- Carries the glue joint between a folding linkage's end plate and what it is fixed to, in a tiny hopping robot.
- Datum: centre of the plate, which spans x = ±4.5 and y = ±2 mm. Its outer skin has a window of 6.8 by 2 mm, closed by thin film.
- Film hinges lie at y = ±2.3 and x = 4.8 mm. Glue that reaches one ruins the linkage.
- At the lower plate it joins a hub 2.6 mm square at the centre. Two 0.5 mm removable jig pins at (±2.9, 0) set the position.
- At the upper plate it joins a 4 mm round motor that lies along x, with a glue bed 4.6 by 1.6 mm.
- Moment on the joint: up to 6 N mm about y. It comes at the top of the stroke, where two lines pull the foot round the hub 2 N down at x = -8 and 2 N up at x = -5 mm.
- 20 a year.

The joint must hold the moment and keep its glue away from the hinges. A raised pad does both: glue squeezed out meets a step of 0.122 mm before it can creep over the plate.

It is 8.2 by 2.6 mm, from the plate's front edge to x = 3.7. That covers the window with at least 0.3 mm of overlap, and stops 1.0 mm short of the side hinges and 1.1 mm short of the rear one. On the 2.6 mm hub the moment gives 6 × 6 / 2.6³ = 2.05 MPa, which is little for a bonded joint. The pad's own bond to the plate is the weaker one: under the hub it is only two strips 0.3 mm wide beside the window, which take up to 6 × 6 / (0.6 × 2.6²) = 8.9 MPa. The sheet adhesive there must be a structural one, good for about 20 MPa.

Two 0.55 mm holes take the jig pins with 0.05 mm of play. They lie over the window, where the unbroken film closes them from behind, and the motor's glue bed fits between them. The pad is phenolic laminate, laser-cut within a whole layer of the linkage stack, so it needs no placing by hand.

CAD program (FreeCAD, mm):

```python
"""Plate pad. It carries the bond to the foot or the motor, and stands that bond off from the hinges and the rear link."""

import FreeCAD as App
import Part
from FreeCAD import Vector

CARBON = 0.122
WIDE = 9
PAD_L, PAD_W = 8.2, 2.6  # the pad covers the plate's window, from the plate's front edge; it ends 1.0 or more from every hinge
PIN_D, PIN_X = 0.5, 2.9  # two PTFE-coated pins of the jig set the lower pad on the foot's hub, and come out again
HOLE_PLAY = 0.05  # of a jig pin in its hole, on the diameter
PINS = [(-PIN_X, 0), (PIN_X, 0)]

pad = Part.makeBox(PAD_L, PAD_W, CARBON, Vector(-WIDE / 2, -PAD_W / 2, 0))
for x, y in PINS:
    pad = pad.cut(Part.makeCylinder((PIN_D + HOLE_PLAY) / 2, CARBON + 2, Vector(x, y, -1)))

result = pad
Part.show(result)
```
